- Joins the grip of a training handpiece to a quick coupling; students' handpieces are exchanged by hand, and the grip must always point the same way.
- Datum: the coupling's mouth, on its axis.
- Coupling, below the mouth: bore 6 mm, 7.3 mm deep. A 2 mm pin, 5.5 mm down, points at the axis and ends 2.05 mm from it. Opposite it, 3.5 mm down, a thumb screw ends in a dog 2 mm across that reaches to 1 mm from the axis.
- Grip, above the mouth: 15 mm thick, leaning 35 degrees from a point 17.8 mm up; its lower end is rounded about that point. It leans square to the coupling's pin: to the right, seen from above with the pin's side nearest. On the coupling's axis it has an 11 mm bore up to that point, then a 6 mm bore 6.8 mm further. This joint is permanent.
- Load: 20 N at the grip's middle, 48 mm along it.
- Wiped with disinfectant; 150 a year.

Everything on this part lies on one axis, because the 35 degree lean is in the grip's bores. So it is turned from 303 stainless, which cuts cleanly and has no coating that wiping could wear off, with a flat and a dimple added afterwards.

The lower stub is 5.96 mm thick and 7 mm long. A flat at its end, 2 mm from the axis, passes the coupling's pin in one position only. The dimple opposite takes the thumb screw's dog, so the neck cannot pull out.

The stub at the mouth is the weakest place. The hand's force acts up to 63 mm away: 20 × 63 / 20.8 mm³ = 61 MPa, a comfortable stress for this steel.

Above the mouth the neck widens in a cone to 10.94 mm for the grip's large bore. The grip's round end covers only about 5 mm of that step, with a wall that thins to nothing at its edge, so a 5.94 mm peg goes 6.5 mm deeper and carries the bending. Both steps leave 0.03 mm all round for epoxy. They are round, so nothing on them sets the flat to the grip's lean: until the epoxy has set, a jig with the coupling's bore, pin and thumb screw must hold the neck, and hold the grip in its direction.

CAD program (build123d, mm):

```python
"""Handle neck, with the grip's end up. The coupling's mouth lies at z = 28.2; the coupling's pin is on the -y side, and the grip leans toward +x."""

import math
from typing import NamedTuple
from build123d import *

Y = Vector(0, 1, 0)
Z = Vector(0, 0, 1)
COUPLING_Z = (13.5, 28.2)
STUB_D = 6
STUB_FLAT = (2, 3)
NECK_L = 46
NECK_D = 11
NECK_PEG_D, NECK_PEG_L = 6, 6.5  # the neck's peg reaches on into the grip and carries the hand's moment; both steps are bonded with epoxy
LEAD_SLOT = 5


def level(z):
    return Plane.XY.offset(z)


def frame(at, z, x=None):
    return Location(Plane(at, z_dir=z) if x is None else Plane(at, x_dir=x, z_dir=z))


def polar(r, angle):
    return Vector(r * math.cos(math.radians(angle)), r * math.sin(math.radians(angle)))


def stations(corners, shift=0.0, closed=True):
    """For each corner (x, y, radius) its point, or the start, middle and end of its arc, shifted to the right of the way."""
    points, out = [Vector(c[0], c[1]) for c in corners], []
    for i, (p, corner) in enumerate(zip(points, corners)):
        a, b = (p - points[i - 1]).normalized(), (points[(i + 1) % len(points)] - p).normalized()
        if not closed:
            a, b = (b if i == 0 else a), (a if i == len(points) - 1 else b)
        turn = math.atan2(a.cross(b).Z, a.dot(b))
        if len(corner) < 3:
            out.append((p + (a + b).cross(Z) * (shift / (1 + a.dot(b))),))
            continue
        r, hand = corner[2], math.copysign(1, turn)
        centre = p - a * (r * math.tan(abs(turn) / 2)) - a.cross(Z) * (r * hand)
        out.append(tuple(centre + way.cross(Z) * (r * hand + shift) for way in (a, (a + b).normalized(), b)))
    return out


def face_through(stops):
    edges = []
    for stop, after in zip(stops, stops[1:] + stops[:1]):
        if len(stop) == 3:
            edges.append(Edge.make_three_point_arc(*stop))
        if (after[0] - stop[-1]).length > 1e-4:
            edges.append(Edge.make_line(stop[-1], after[0]))
    face = Face(Wire(edges))
    return face if face.normal_at().Z > 0 else -face


def figure(corners, grow=0.0):
    """A polygon with rounded corners; grow offsets one that runs anticlockwise."""
    return face_through(stations(corners, grow))


def oblong(x0, x1, y0, y1, r=0):
    return figure([(x, y, r) if r else (x, y) for x, y in ((x0, y0), (x1, y0), (x1, y1), (x0, y1))])


def lever(length, r0, r1):
    """Two eyes and their tangents, along x."""
    a, end = math.degrees(math.acos((r0 - r1) / length)), Vector(length, 0)
    return face_through([(polar(r0, a), Vector(-r0, 0), polar(r0, -a)), (end + polar(r1, -a), end + Vector(r1, 0), end + polar(r1, a))])


def spin(profile, mode=Mode.ADD):
    """Revolves corners (radius, z) about z."""
    return revolve(Plane.XZ * figure(profile), Axis.Z, mode=mode)


def cut(sketch, amount, **more):
    return extrude(sketch, amount, mode=Mode.SUBTRACT, **more)


THREAD = {2: 0.4, 3: 0.5, 4: 0.7, 5: 0.8, 6: 1, 8: 1.25, 12: 1.5}
LEAD_IN, DRILL_POINT = 0.3, 118


class Bore(NamedTuple):
    """A hole from at along way. kind: drill, tap, ream or slot. counter, ledge: diameter and depth of a counterbore and of a wider one above it; sink: of a 90 degree mouth;
    notch: how far a slot runs sideways from the ledge; travel: how far a dowel's slot runs to either side."""
    at: Vector
    way: Vector
    d: float
    depth: float
    kind: str = "drill"
    through: bool = True
    counter: tuple = None
    sink: float = 0
    ledge: tuple = None
    notch: Vector = None
    travel: Vector = None

    @property
    def pilot(self):
        return round(round(self.d, 1) - {"drill": 0, "ream": 0.1 if self.d <= 6 else 0.25, "tap": THREAD.get(self.d)}[self.kind], 2)

    @property
    def drilled(self):
        return self.depth + {"drill": 0, "ream": 0.8, "tap": 2 * THREAD.get(self.d, 0)}[self.kind]

    def cutter(self):
        r, top = self.d / 2, self.counter[1] if self.counter else 0
        mouth = self.sink / 2 if self.sink else r + LEAD_IN * (self.kind in ("ream", "slot"))
        wide = self.counter[0] / 2 if self.counter else mouth
        widest, step = (self.ledge[0] / 2, self.ledge[1]) if self.ledge else (wide, -0.5)
        profile = [(0, -0.5), (widest, -0.5), (widest, step), (wide, step), (wide, top), (mouth, top), (r, top + mouth - r)]
        if self.through:
            profile += [(r, self.depth + 0.4), (0, self.depth + 0.4)]
        else:
            tip = self.pilot / 2 / math.tan(math.radians(DRILL_POINT / 2))
            profile += [(r, self.depth), (self.pilot / 2, self.depth), (self.pilot / 2, self.drilled), (0, self.drilled + tip)]
        profile = [p for p, q in zip(profile, profile[1:] + profile[:1]) if math.dist(p, q) > 1e-6]
        section = Plane.XZ * figure(profile)
        if self.kind == "slot":
            end = Y * self.travel.length
            half = Pos(end) * Solid.revolve(section, 180, Axis.Z) + Solid.extrude(Pos(-end) * section, end * 2)
            return frame(self.at, self.way, self.travel.cross(self.way)) * (half + Rot(Z=180) * half)
        return frame(self.at, self.way) * Solid.revolve(section, 360, Axis.Z)

    def slot(self):
        return frame(self.at, self.way, self.notch) * Solid.extrude(lever(self.notch.length, LEAD_SLOT / 2, LEAD_SLOT / 2), Z * self.ledge[1])


def drilled(blank, *holes):
    """The piece with its holes; it keeps the blank and the list of holes for the shop."""
    bores = [bore for group in holes for bore in group]
    with BuildPart() as p:
        add(blank)
        add([bore.cutter() for bore in bores] + [bore.slot() for bore in bores if bore.notch], mode=Mode.SUBTRACT)
    part = p.part
    part.blank, part.bores = blank, bores
    return part


THUMB_SCREW = frame((0, STUB_D / 2, COUPLING_Z[1] - 3.5), Y)
DOG_D, DOG_L, STUB_L = 2, 2, 7
NECK_PROFILE = [(0, COUPLING_Z[1] - STUB_L), (STUB_D / 2 - 0.52, COUPLING_Z[1] - STUB_L), (STUB_D / 2 - 0.02, COUPLING_Z[1] - STUB_L + 0.5), (STUB_D / 2 - 0.02, COUPLING_Z[1]),
                (4, COUPLING_Z[1]), (NECK_D / 2 - 0.03, NECK_L - 7), (NECK_D / 2 - 0.03, NECK_L - 0.5), (NECK_D / 2 - 0.53, NECK_L),
                (NECK_PEG_D / 2 - 0.03, NECK_L), (NECK_PEG_D / 2 - 0.03, NECK_L + NECK_PEG_L - 0.3), (NECK_PEG_D / 2 - 0.33, NECK_L + NECK_PEG_L), (0, NECK_L + NECK_PEG_L)]

(flat, long), foot = STUB_FLAT, COUPLING_Z[1] - STUB_L
with BuildPart() as p:
    spin(NECK_PROFILE)
    cut(level(foot) * oblong(-STUB_D / 2, STUB_D / 2, -STUB_D / 2, -flat), long)

result = drilled(p.part, [Bore(THUMB_SCREW.position, -Y, DOG_D + 0.1, DOG_L + 0.2, through=False)])
```
